A ball screw lifts the robot's torso, driven from below by a gearmotor. This part sets the screw's lower bearing over the motor, in line with it.

Datum: the screw's axis at the top face of the 8 mm chassis plate. The motor hangs under that plate and centres in its 25 mm hole, filling the lowest 3 mm. Motor (M4 threads) and bearing unit (clearance holes) both have their holes at ±19 mm by ±19 mm. The bearing has a 21 mm spigot, 2 mm long, and its sleeve stands 3 mm below its flange.

In between go a coupling, 20 mm across and 28 long, starting 1 mm above the plate, and an M12 lock nut, 17 across flats and 8 high. Seen from the front, the coupling's clamp screws lie 7.3 mm left of the axis, 5 and 25 mm up, and must stay reachable from the front. The channel around is 62 mm wide and closed 37 mm behind the axis. Thrust peaks at 3,000 N. Forty a year.

Alignment matters more here than strength. I mill the stool from 6061-T6 and cut its lower spigot and its bore in one set-up, so that both share one axis.

The height follows from the stack: 1 mm of air, 28 of coupling, 2 of air, 8 of nut and 3 of sleeve make 42 mm. The 21 mm bore clears the coupling by 0.5 mm all round and centres the bearing at the top. Below, a spigot 3 mm long fits the plate's 25 mm hole and stays 2 mm clear of the motor's.

The body is 50 × 50 mm. Four 4.5 mm holes run right through, so the same long screws clamp bearing, stool, plate and motor together. At 3,000 N the solid section sees under 2 MPa. Two 6 mm holes in the front wall let a key reach the clamp screws.

CAD program (CadQuery, mm):

```python
"""Motor stool."""

import cadquery as cq

CLEAR = {2.5: 2.9, 3: 3.4, 4: 4.5, 5: 5.5, 6: 6.6, 8: 9}  # clearance holes, ISO 273
PLAY = 0.03  # taken off a spigot that slides into its bore
CHASSIS_TOP = 170
TOP_T = 8
TOP_Z = CHASSIS_TOP + TOP_T
STOOL_H = 42
MOTOR_PILOT = 25
STOOL_BORE = 21
COUPLING = (20, 28)
COUPLING_HUB = 10
CLAMP_X = -7.3
COUPLING_Z = TOP_Z + 1
MOTOR_SCREWS = [(x, y) for x in (-19, 19) for y in (-19, 19)]

COUPLING_SCREWS = [(COUPLING_Z - TOP_Z + z, CLAMP_X) for z in (COUPLING_HUB / 2 - 1, COUPLING[1] - COUPLING_HUB / 2 + 1)]  # z over the chassis plate, and x


def make_motor_stool():
    """Sets the fixed bearing in line with the motor, with room for coupling and lock nut between them; two holes in line with the clamp screws serve to retighten them."""
    stool = cq.Workplane("XY").rect(50, 50).extrude(STOOL_H).edges("|Z").fillet(5)
    spigot = cq.Workplane("XY").circle((MOTOR_PILOT - PLAY) / 2).extrude(-3)
    bore = cq.Workplane("XY", origin=(0, 0, -3)).circle(STOOL_BORE / 2).extrude(STOOL_H + 3)
    motor_holes = cq.Workplane("XY").pushPoints(MOTOR_SCREWS).circle(CLEAR[4] / 2).extrude(STOOL_H)
    coupling_holes = cq.Workplane("ZX", origin=(0, -25, 0)).pushPoints(COUPLING_SCREWS).circle(6 / 2).extrude(25)
    return stool.union(spigot).cut(bore).cut(motor_holes).cut(coupling_holes)


result = make_motor_stool()
```
